Two AA cells lie flat with their ends toward a common corner, and this contact joins the plus of one to the minus of the other. The two plastic end walls meet at 60° of turn, on a corner rounded to a radius of 1.2 mm; each cell's axis meets its wall 7.1 mm from the corner line, 7.4 mm below the deck that roofs the bay. A lip guides the contact's outer edge on each wall, in a groove 0.5 mm wide that ends 3.8 mm beyond the cell's axis. The lip's face stands 1.65 mm off the wall, and a reversed cell that rests on it must stay out of contact. On the minus side a coil spring, 4.8 mm outside and of 0.5 mm wire, has to be carried. Over each axis the 2.2 mm deck has a slot of 3.2 x 0.6 mm. The current is 0.3 A at most. Each holder uses two, so 200,000 are made a year.

Strip steel of 0.4 mm, nickel-plated against corrosion, is enough: the path between the cells is about 14 mm long and 11 mm high, some 0.4 milliohm, which loses 0.1 mV at 0.3 A. At 200,000 a year it is stamped from strip and bent once, by 60° on an inside radius of 0.8 mm.

The plus side has a dimple 0.6 mm high. Its top stands 1.0 mm off the wall, about 0.6 mm behind the lip's face, so a cell's pip reaches it and a flat end doesn't. The minus side has a drawn collar, 3.8 mm across and 1 mm high, which fits inside the spring's end coils and is crimped there before assembly.

A 3 mm tab on each side goes up through its slot and is folded over by 45°. That holds the contact up without a screw or glue. The tabs' corners are cut back to find the slots.

The model, in FreeCAD:

```python
"""Bridge, as fitted. Heights count from the table on which the holder stands: the deck's underside is at z = 17.9. The walls' corner line is the z axis."""

import FreeCAD as App
import Part
from FreeCAD import Vector
from math import cos, radians, sin, tan

DECK_Z = 17.9
DECK_T = 2.2
DECK_TOP = DECK_Z + DECK_T
CELL_R = 23
CELL_Z = 10.5
BAY_HALF = 27.6
CORNER_R = BAY_HALF / sin(radians(60))  # where the end walls of two bays meet
CONTACT_AT = CELL_R - CORNER_R / 2  # from there to the cell's axis
CONTACT_T, CONTACT_W, CONTACT_Z, CONTACT_BEND = 0.4, 7.4, 6.8, 0.8
BRIDGE_SETBACK = CONTACT_BEND * tan(radians(30))  # from the corner to where the bend begins
TAB_W = 3
TAB_FOLD = 45
FOLD_Z, TAB_TOP = DECK_TOP - 0.5, DECK_TOP + 3.6  # on the tab before it is folded
FOLD_L = radians(TAB_FOLD) * (CONTACT_BEND + CONTACT_T / 2)
CELL_SPRING_D, CELL_SPRING_WIRE = 4.8, 0.5
COLLAR_D, COLLAR_H = CELL_SPRING_D - 2 * CELL_SPRING_WIRE, 1  # of a minus contact, crimped in the spring's end coils
DIMPLE_D, DIMPLE_H = 3, 0.6  # of a plus contact


def contact_outline(start):
    """One contact and its tab: x from the cell's axis, y the height over the table."""
    edge, tab = CONTACT_W / 2, TAB_W / 2
    return [(start, CONTACT_Z), (edge, CONTACT_Z), (edge, DECK_Z), (tab, DECK_Z), (tab, TAB_TOP - 1), (tab - 0.5, TAB_TOP),
            (0.5 - tab, TAB_TOP), (-tab, TAB_TOP - 1), (-tab, DECK_Z), (start, DECK_Z)]


FOLD_AXIS = Vector(0, FOLD_Z, CONTACT_T + CONTACT_BEND), Vector(1, 0, 0)


def contact(start, plus):
    """A plus contact has a dimple, a minus one a collar for its spring. Its tab is folded over once it is through the deck."""
    points = [Vector(x, y, 0) for x, y in contact_outline(start)]
    plate = Part.Face(Part.makePolygon(points + points[:1])).extrude(Vector(0, 0, CONTACT_T))

    center = Vector(0, CELL_Z, 0)
    if plus:
        # the dimple's side slopes at 45 degrees
        dimple = Part.makeCone(DIMPLE_D / 2 + DIMPLE_H, DIMPLE_D / 2, DIMPLE_H, center)
        plate = plate.fuse(dimple.translated(Vector(0, 0, CONTACT_T))).cut(dimple)
    else:
        collar = Part.makeCylinder(COLLAR_D / 2, CONTACT_T + COLLAR_H, center)
        bore = Part.makeCylinder((COLLAR_D - CONTACT_T) / 2, CONTACT_T + COLLAR_H, center)
        plate = plate.fuse(collar).cut(bore)

    above = Part.makeBox(10, 10, 10, Vector(-5, FOLD_Z, -5))
    end = plate.common(above.translated(Vector(0, FOLD_L, 0)))
    plate = plate.cut(above)
    top = max(plate.Faces, key=lambda f: f.CenterOfMass.y)
    fold = top.revolve(*FOLD_AXIS, TAB_FOLD)
    end = end.translated(Vector(0, -FOLD_L, 0)).rotated(*FOLD_AXIS, TAB_FOLD)
    return plate.multiFuse([fold, end]).removeSplitter()


def bridge_half(plus):
    half = contact(BRIDGE_SETBACK - CONTACT_AT, plus)
    half = half.rotated(Vector(0, 0, 0), Vector(1, 0, 0), 90).translated(Vector(CONTACT_AT, 0, 0))
    side = min(half.Faces, key=lambda f: f.CenterOfMass.x)
    bend = side.revolve(Vector(BRIDGE_SETBACK, CONTACT_BEND, 0), Vector(0, 0, -1), 30)
    return half.fuse(bend).removeSplitter()


minus_half = bridge_half(False).mirror(Vector(0, 0, 0), Vector(cos(radians(30)), -sin(radians(30)), 0))
result = bridge_half(True).fuse(minus_half).removeSplitter()
Part.show(result)
```
